- One of four equal leaning walls of a hollow pyramid pedestal that carries a robot arm on a cell table.
- Heights are from the table. Below is a steel foot frame, 400 mm square outside and 320 mm inside, with its upper face at 12 mm. Above is a steel top plate, 220 mm square, with its underside at 140.5 mm. Both are centred on one vertical axis.
- The walls join the foot, the top and each other all round, permanently, and leave no open gap.
- Worst load: when the arm runs into its end stop, the top is tipped with 6 kN m for an instant, in any direction.
- Chips, dust and washdown.
- 16,000 a year.

The wall has to carry tipping between two square plates and close the pyramid, so a flat trapezium is enough. I cut it by laser from S235, which welds readily to its steel neighbours.

It leans at atan(128.5 / 90) = 55°. If one wall takes the whole tipping force at the top, that is 6 kN m / 0.22 m = 27 kN, or 33 kN along the slope. On 215 × 3 mm this is 52 MPa against a yield of 235, so 3 mm will do.

The long edge is 393 mm, the short one 215 mm and the height along the slope 155 mm. All edges are cut square. At the corners neighbouring walls touch only along their inner edges, which leaves an open V outside for the weld. At the foot the outer edge stays 1 mm inside the frame's edge. No bevels, bends or holes are needed, and all four walls are the same.

The part in build123d (millimetres):

```python
"""Pedestal side, drawn lying flat: the origin is the middle of its long lower edge on the inner face, y runs up the slope and z outward."""

import math
from build123d import *

PEDESTAL_FOOT, PEDESTAL_TOP, PEDESTAL_HEIGHT = 400, 220, 160
FOOT_THICK = 12
TOP_THICK = 19.5
SIDE_THICK = 3
SIDE_RUN = (PEDESTAL_FOOT - PEDESTAL_TOP) / 2
SIDE_RISE = PEDESTAL_HEIGHT - TOP_THICK - FOOT_THICK
SIDE_ANGLE = math.degrees(math.atan2(SIDE_RISE, SIDE_RUN))
SIDE_LENGTH = math.hypot(SIDE_RUN, SIDE_RISE) - SIDE_THICK * SIDE_RUN / SIDE_RISE
SIDE_FOOT = PEDESTAL_FOOT / 2 - SIDE_THICK * math.sin(math.radians(SIDE_ANGLE)) - 1
SIDE_TOP = SIDE_FOOT - SIDE_LENGTH * math.cos(math.radians(SIDE_ANGLE))

with BuildPart() as plate:
    with BuildSketch():
        Polygon((-SIDE_FOOT, 0), (SIDE_FOOT, 0), (SIDE_TOP, SIDE_LENGTH), (-SIDE_TOP, SIDE_LENGTH), align=None)
    extrude(amount=SIDE_THICK)

result = plate.part
```
